- Connects a lithium cell's positive pole to a screw stud, since the pole's own face may not be threaded.
- Datum: the pole's axis and its flat aluminium face, 16 mm across. The tab lies on this face and is joined to it for life.
- A bought self-clinching M6 stud with a flush head is pressed in from below, 24.5 mm from the axis toward one broad face. It reaches 12 mm above the pole's face, and at least 8 mm of that must stand above the tab.
- The cell's broad faces are 35.95 mm from the axis. Nothing live may pass them, as reversed cells stand against them.
- Fitters must be able to read the polarity here.
- Current is 504 A continuous. Nuts are tightened to 6 N m on lugs with 6.4 mm holes, and the contact must stay good for life.
- 1,000,000 a year.

The tab must conduct, weld to aluminium and resist bending, so it is stamped from 6101-T6, a busbar alloy. It measures 46 x 19 x 2 mm. From the weld to the stud it loses about 504² x 0.000031 x 18.5 / 38 = 4 W.

It ends 34.5 mm from the pole's axis, 1.45 mm inside the broad face. The 6 mm hole takes the stud, which leaves 10 mm above the tab.

A ring, 12 mm outside, 7 mm inside and 0.2 mm deep, is coined where a laser weld joins the tab to the pole, well within the pole's face. The weld's 75 mm² takes the nut's twist at 6,000 / (75 x 4.75) = 17 MPa. The same stroke coins a plus beyond the stud. Only the stud's half is nickel plated, for the lug; the other half stays bare for welding.

Bending is the limit. A 90 N pull on the stud gives 90 x 18.5 / 12.7 = 131 MPa at the weld's edge. That is about two thirds of the T6 yield, but the weld's heat can halve the yield there, to some 90 MPa, so the tab may bend for good from about 90 x 12.7 / 18.5 = 62 N. The tab needs support while the nut is tightened, and no busbar may hang on it.

The model, in CadQuery:

```python
"""Positive terminal tab."""

import cadquery as cq

TAB_W, TAB_T, TAB_R, TAB_BACK = 19, 2, 2.5, 11.5
TAB_L = 46  # ends 1.45 inside the broad face, clear of an end plate and of the next cell's tabs
RING_OUT, RING_IN, RING_H = 12, 7, 0.2  # the track that the laser weld leaves, coined with the polarity mark
MARK_Y = -31.5
MARK_L = 4.5
MARK_W = 0.8
PLUS_BARS = 2
STUD_Y = -24.5
STUD_D = 6


def tab_marks(bars):
    """The weld's track, and the polarity mark: one bar for minus, two crossed for plus."""
    marks = (
        cq.Workplane("XY", origin=(0, 0, TAB_T))
        .circle(RING_OUT / 2)
        .circle(RING_IN / 2)
        .extrude(-RING_H)
    )
    for bar in range(bars):
        marks = marks.union(
            cq.Workplane("XY", origin=(0, MARK_Y, TAB_T))
            .transformed(rotate=(0, 0, 90 * bar))
            .rect(MARK_L, MARK_W)
            .extrude(-RING_H)
        )
    return marks


bars = PLUS_BARS

# one plate: bare over the pole for the weld, nickel plated round the stud for the busbar
tab = (
    cq.Workplane("XY", origin=(0, TAB_BACK - TAB_L / 2, 0))
    .box(TAB_W, TAB_L, TAB_T, centered=(True, True, False))
    .edges("|Z")
    .fillet(TAB_R)
    .faces(">Z")
    .workplane(origin=(0, STUD_Y, 0))
    .hole(STUD_D)
    .cut(tab_marks(bars))
)

result = tab
```
